A toy coach needs a carved, yellow ornamental board along its blue left flank. What it has to suit:
- The flank is flat, 35 mm from the centre line, and leans in by one degree. It begins 36 mm above the floor and ends at the deck, 60 mm up; from 79 mm ahead of the rear axle it ends at the footboard, 47.5 mm up. Its rear edge slopes forward, from 38 mm behind the rear axle at 40 mm up to 33 mm behind it at the deck.
- Three 3 mm through-holes in the flank locate the board. Measured forward from the rear axle and up from the floor they lie at (-33.5, 41.5), (38.5, 44) and (84, 41.5).
- Two wheels turn beside it: radius 28 about (0, 28) and radius 19 about (65, 22.5). Their treads begin only 1.3 mm outside the flank.
- No gap at a turning wheel may admit a small finger: keep it under 5 mm.
- The toy is dropped from 850 mm and handled by children from three years, so no sharp edges.
- 100,000 a year.

With only 1.3 mm between flank and tread, any board worth carving would foul the wheels, so its lower edge arches over both. The arches have radii of 30.5 and 21.5 mm, which leaves 2.5 mm all round: clear of the tread and too narrow for a finger.

I mould it in yellow ABS, so that it needs no paint. The board is 3 mm thick at its edge but hollow behind, with a 1.5 mm skin, which saves material and avoids sink marks under the carving. The front edge is rounded by 0.8 mm. The back needs rounding too, because the board stands free of the flank by up to 6 mm above the deck, 9 mm above the footboard, 1.8 mm behind the flank's rear edge and 2.7 mm below its lower edge, where children can touch it. Square edges there would miss the need for no sharp edges, so both edges of the back rim have a 0.5 mm radius, all the way round. Of the 1.5 mm rim that leaves a flat 0.5 mm wide to bond on. Along the two arches alone this makes 120 x 0.5 = 60 mm², which a pull of 90 N loads by 1.5 N/mm² on average, little for an adhesive on ABS.

Vines and scroll eyes stand about 1.3 mm proud and all face outward, so the cavity forms them without slides. Three 2.6 mm pegs reach 2.4 mm behind the back into the flank's holes. They have 0.4 mm of play, because they only locate the board while the adhesive sets.

The model, in FreeCAD:

```python
"""Left side trim. The carved side board, arched over both wheels.
x runs forward from the rear axle and z up from the floor; y runs outward from the flank, where the board's back lies, not from the centre line."""

import math
import FreeCAD as App
import Part
from FreeCAD import Vector

Y = Vector(0, 1, 0)
Z = Vector(0, 0, 1)
WALL = 1.5
PLAY = 0.1
REAR_R = 28
FRONT_R = 19
REAR_AXLE, FRONT_AXLE = (0, REAR_R), (65, 22.5)
TRIM_T, TRIM_EDGE, TRIM_BACK = 3, 0.8, 0.5  # thickness; radius of the front edge, and of the back rim's two edges
TRIM_PEGS, TRIM_PEG_D = [(-33.5, 41.5), (38.5, 44), (84, 41.5)], 3
REAR_ARCH, FRONT_ARCH = REAR_R + 2.5, FRONT_R + 2.5


def tan(degrees):
    return math.tan(math.radians(degrees))


def polar(r, degrees, x=0, y=0):
    return x + r * math.cos(math.radians(degrees)), y + r * math.sin(math.radians(degrees))


def beside(run, point):
    """How far a point lies to the left of a line or an arc in the side view, and the way to that side."""
    if len(run) == 2:
        along = (run[1] - run[0]).normalize()
        left = Vector(-along.z, 0, along.x)
        return (point - run[0]).dot(left), left
    start, middle, end = run
    circle = Part.Circle(start, middle, end)
    turn = math.copysign(1, (end - middle).cross(middle - start).y)
    out = point - circle.Center
    return turn * (circle.Radius - out.Length), out * (-turn / out.Length)


def rounding(before, after, radius):
    """The arc that rounds the corner between two runs: its start, middle and end."""
    centre = after[0]
    for _ in range(20):
        (d, m), (e, n) = beside(before, centre), beside(after, centre)
        det = n.cross(m).y
        r = math.copysign(radius, det)
        centre = centre + Vector((r - d) * n.z - (r - e) * m.z, 0, (r - e) * m.x - (r - d) * n.x) * (1 / det)
    return centre - m * r, centre - (m + n).normalize() * r, centre - n * r


def outline(points, radius=0):
    """A face in the side view through corners (x, z) and arcs (x, z on the arc, x, z at its end); the radius rounds all its corners."""
    ends = [Vector(p[-2], 0, p[-1]) for p in points]
    runs = [(a, Vector(p[0], 0, p[1]), b) if len(p) == 4 else (a, b) for p, a, b in zip(points, ends[-1:] + ends, ends)]
    if radius:
        corners = [rounding(a, b, radius) for a, b in zip(runs, runs[1:] + runs[:1])]
        trimmed = []
        for run, before, after in zip(runs, corners[-1:] + corners, corners):
            trimmed += [(before[-1], *run[1:-1], after[0]), after]
        runs = trimmed
    return Part.Face(Part.Wire([Part.Arc(*run).toShape() if len(run) == 3 else Part.makeLine(*run) for run in runs]))


def running(steps):
    """The running total of the steps, from 0."""
    run = [0]
    for step in steps:
        run.append(run[-1] + step)
    return run


def spline(points, first, last):
    """A smooth cubic curve through points at parameters 0, 1, 2..., with the given derivatives at its ends."""
    n = len(points) - 1
    slopes = [first] + [Vector(0, 0, 0)] * (n - 1) + [last]
    for _ in range(30):
        for k in range(1, n):
            slopes[k] = ((points[k + 1] - points[k - 1]) * 3 - slopes[k - 1] - slopes[k + 1]) * 0.25
    poles = [points[0], points[0] + first * (1 / 3)]
    poles += [points[k] * 2 - points[k + 1] + (slopes[k] * 2 + slopes[k + 1]) * (1 / 3) for k in range(1, n)]
    poles += [points[n] - last * (1 / 3), points[n]]
    curve = Part.BSplineCurve()
    curve.buildFromPolesMultsKnots(poles, [4] + [1] * (n - 1) + [4], [float(k) for k in range(n + 1)], False, 3)
    return curve.toShape()


def section(row, y):
    """A superelliptic arch over one row, leaning in by the draft; closed by a line."""
    x0, z0, x1, z1, height = row
    middle, half = Vector(x0 + x1, 0, z0 + z1) * 0.5, Vector(x0 - x1, 0, z0 - z1) * 0.5
    width, fine = half.Length, []
    lean = min(tan(2) * height / width, 0.5)
    power = 2 / 2.2
    for k in range(201):
        cos, sin = polar(1, k * 0.9)
        rise = abs(sin) ** power if 0 < k < 200 else 0
        fine.append((width * math.copysign(abs(cos) ** power, cos) * (1 - lean * rise), height * rise))
    run = running(math.dist(a, b) for a, b in zip(fine, fine[1:]))
    arch = [fine[0]]
    for k in range(1, 14):
        s = run[-1] * k / 14
        i = sum(r <= s for r in run) - 1
        t = (s - run[i]) / (run[i + 1] - run[i])
        arch.append([a + (b - a) * t for a, b in zip(fine[i], fine[i + 1])])
    arch.append(fine[-1])
    points = [middle + half * (u / width) + Y * (y + v) for u, v in arch]
    first, last = [(Y * (way * height) - half * lean).normalize() * (run[-1] / 14) for way in (1, -1)]
    return Part.Wire([spline(points, first, last), Part.makeLine(points[-1], points[0])])


def even(rows, count):
    """Rows at even steps, on curves that pass through the given ones and never overshoot them."""
    steps = [math.dist(a, b) for a, b in zip(rows, rows[1:])]
    rates = [[(v - u) / h for u, v in zip(a, b)] for a, b, h in zip(rows, rows[1:], steps)]
    slopes = [rates[0], *([2 * p * q / (p + q) if p * q > 0 else 0 for p, q in zip(a, b)] for a, b in zip(rates, rates[1:])), rates[-1]]
    run, out = running(steps), []
    for i in range(count):
        s = run[-1] * i / (count - 1)
        k = min(sum(r <= s for r in run), len(steps)) - 1
        t, h = (s - run[k]) / steps[k], steps[k]
        out.append([(1 + 2 * t) * (1 - t) ** 2 * a + t * (1 - t) ** 2 * h * p + t * t * (3 - 2 * t) * b + t * t * (t - 1) * h * q
                    for a, b, p, q in zip(rows[k], rows[k + 1], slopes[k], slopes[k + 1])])
    return out


def capped(row, inner, depth):
    """Rows that run on past an end row, away from its neighbour, closing as a dome."""
    middle, half = Vector(row[0] + row[2], row[1] + row[3], 0) * 0.5, Vector(row[0] - row[2], row[1] - row[3], 0) * 0.5
    out = half.cross(Z).normalize()
    out = out * math.copysign(depth, out.dot(middle - Vector(inner[0] + inner[2], inner[1] + inner[3], 0) * 0.5))
    rows = []
    for f in (0.95, 0.85, 0.7, 0.55, 0.4, 0.25, 0.12):
        centre = middle + out * math.sqrt(1 - f * f)
        a, b = centre + half * f, centre - half * f
        rows.append([a.x, a.y, b.x, b.y, row[4] * f])
    return rows


def sculpted(rows, domes, y, count):
    """A smooth half body that stands at y. Rows: (x, z on one edge; x, z on the other; height).
    domes: the depth of each round end."""
    rows = even(rows, count)
    first, last = capped(rows[0], rows[1], domes[0]), capped(rows[-1], rows[-2], domes[1])
    return Part.makeLoft([section(r, y) for r in even(first[::-1] + rows + last, count)], True, False, False, 8)


def leaf(path, height, y):
    """A vine in relief along a path of (x, z, half width), with round ends; its foot lies at y."""
    rows, widest = [], max(p[2] for p in path)
    for (x, z, half), before, after in zip(path, path[:1] + path, path[1:] + path[-1:]):
        across = Vector(after[1] - before[1], before[0] - after[0], 0).normalize() * half
        rows.append([x + across.x, z + across.y, x - across.x, z - across.y, height * (0.5 + 0.5 * half / widest)])
    return sculpted(rows, (path[0][2], path[-1][2]), y, 14)


def curl(x, y, z, radius, thick):
    """A scroll's eye in relief: a half-round ring that stands at y on a face that looks toward +y."""
    inside, outside = Vector(x + radius - thick / 2, y, z), Vector(x + radius + thick / 2, y, z)
    arc = Part.Arc(outside, Vector(x + radius, y + thick / 2, z), inside).toShape()
    profile = Part.Face(Part.Wire([Part.makeLine(inside, outside), arc]))
    return profile.revolve(Vector(x, y, z), Y, 360)


(rx, rz), (fx, fz) = REAR_AXLE, FRONT_AXLE
edge = [polar(REAR_ARCH, 166.7, rx, rz), (rx, rz + REAR_ARCH, *polar(REAR_ARCH, 13.3, rx, rz)), polar(FRONT_ARCH, 143.5, fx, fz),
        (fx, fz + FRONT_ARCH, *polar(FRONT_ARCH, 30, fx, fz)), (88, 33.3), (87.8, 43, 83.4, 51.5), (79.5, 56.7, 74.5, 54.5), (58.2, 54.5), (53, 61, 47, 54),
        (38, 54), (33, 58, 27.8, 54.3), (0, 66, -29, 51), (-32, 48.6, -35.5, 47), (-39.4, 41.5, -36.5, 35.5)]
vines = [[(-28.6, 46.6, 1.1), (-18.5, 57, 1.7), (0, 62.2, 2), (17, 57.8, 1.9), (26, 50.7, 1.2)], [(32, 42, 1), (37, 46.5, 2.2), (46, 48.5, 1.2)],
         [(35, 38.5, 1), (41, 41, 1.9), (47.5, 42.5, 1)], [(52, 47, 1), (61, 50, 2.2), (72.5, 49.5, 1.2)], [(78.5, 44.8, 1), (83.5, 43, 1.8), (85.6, 37.5, 1)]]

trim = outline(edge, TRIM_EDGE + 0.2).extrude(Y * TRIM_T)
front = max(trim.Faces, key=lambda f: f.CenterOfMass.y)
trim = trim.makeFillet(TRIM_EDGE, front.Edges)

# hollow behind
hollow = outline(edge).makeOffset2D(-WALL - TRIM_BACK)
hollow = hollow.makeOffset2D(TRIM_BACK)  # back out again: this rounds the hollow's corners, so that the rim's radius can follow them
trim = trim.cut(hollow.extrude(Y * (TRIM_T - WALL)))
rim = min(trim.Faces, key=lambda f: f.CenterOfMass.y)
trim = trim.makeFillet(TRIM_BACK, rim.Edges)  # children can reach the back rim where it stands free

trim = trim.fuse([Part.makeCylinder(TRIM_PEG_D / 2 - 2 * PLAY, 3.9, Vector(x, TRIM_T - WALL, z), -Y) for x, z in TRIM_PEGS])
trim = trim.fuse([curl(x, TRIM_T, z, r, 2.4) for x, z, r in ((52.6, 55.2, 3.2), (33, 53, 2.6), (78.8, 51.8, 2.3), (-34.8, 41.3, 2.3))])
trim = trim.fuse([leaf(vine, 1.6, TRIM_T - 0.3) for vine in vines])

result = trim.removeSplitter()
Part.show(result)
```
